Seal one end of an air piston in a bore whose top is interrupted by a flat steel band.

- Bore 25 mm; the band is 6 mm wide, with its underside 12.1 mm above the axis.
- Groove in the plastic piston: floor 17 mm across, 4.5 mm long. The seal is pushed on over a nose 22 mm across.
- Pressure comes from the nose's side only: up to 8 bar, with short peaks of about 13 bar. The other side is at room pressure.
- The piston floats by 0.1 mm each way.
- Greased, 0.5 m/s, 5 to 60 °C, 5 million double strokes.
- Friction must stay low, because it comes off the thrust.
- 6,000 a year.

Pressure from one side only suits a lip seal: air spreads the lips, so they need little squeeze of their own and rub lightly when the pressure is low. I press it in NBR, which stretches easily from its 16.4 mm inner lip over the 22 mm nose.

The outside is not round. It has a flat that follows the band's underside, so the lip meets bore and band alike. At its tip the outer lip stands 0.4 mm proud of both, more than the piston's 0.1 mm of float. The inner lip grips the groove's floor by 0.3 mm. Both are 0.8 mm thick at the tip and thicker towards a solid heel 1.6 mm long.

The heel's back edge is 0.1 mm clear of the bore. At 4 mm long the seal has 0.5 mm of room in its groove, so air can reach the hollow. The lips end in flats, and the mould parts there. Life is to be tested.

The model, in CadQuery:

```python
"""Piston seal."""

from math import sqrt
import cadquery as cq

BORE = 25
PLAY = 0.1
INNER_W = 6
FLAT = sqrt(BORE**2 - INNER_W**2) / 2  # the inner band's underside
SEAL_ROOT = 8.5
SEAL_L = 4
SEAL_HEEL, LIP_T, LIP_GRIP, SQUEEZE = 1.6, 0.8, 0.3, 0.4


def across(y):
    """The cross section at y, facing -y."""
    return cq.Workplane("XZ", origin=(0, y, 0))


def flatted(y, radius, flat):
    """A circle with a flat on top, where the inner band lies."""
    half = sqrt(radius**2 - flat**2)
    return (
        across(y)
        .moveTo(-half, flat)
        .threePointArc((0, -radius), (half, flat))
        .close()
        .val()
    )


def turned(profile):
    """A body of revolution from (radius, length) points."""
    return cq.Workplane("XY").polyline(profile).close().revolve(360, (0, 0, 0), (0, 1, 0))


def lip_ring(y, offsets, radii):
    """A ring from y to the lips: outside, the bore's shape at two offsets; inside, a cone of two radii."""
    sections = [
        flatted(level, BORE / 2 + offset, FLAT + offset)
        for level, offset in zip((y, SEAL_L), offsets)
    ]
    ring = cq.Workplane(obj=cq.Solid.makeLoft(sections))
    return ring.cut(turned([(0, y), (radii[0], y), (radii[1], SEAL_L), (0, SEAL_L)]))


def piston_seal_hollow():
    return lip_ring(SEAL_HEEL, (-1.1, SQUEEZE - LIP_T), (SEAL_ROOT + 1.1, SEAL_ROOT - LIP_GRIP + LIP_T))


seal = lip_ring(0, (-PLAY, SQUEEZE), (SEAL_ROOT, SEAL_ROOT - LIP_GRIP)).cut(piston_seal_hollow())

result = seal
```
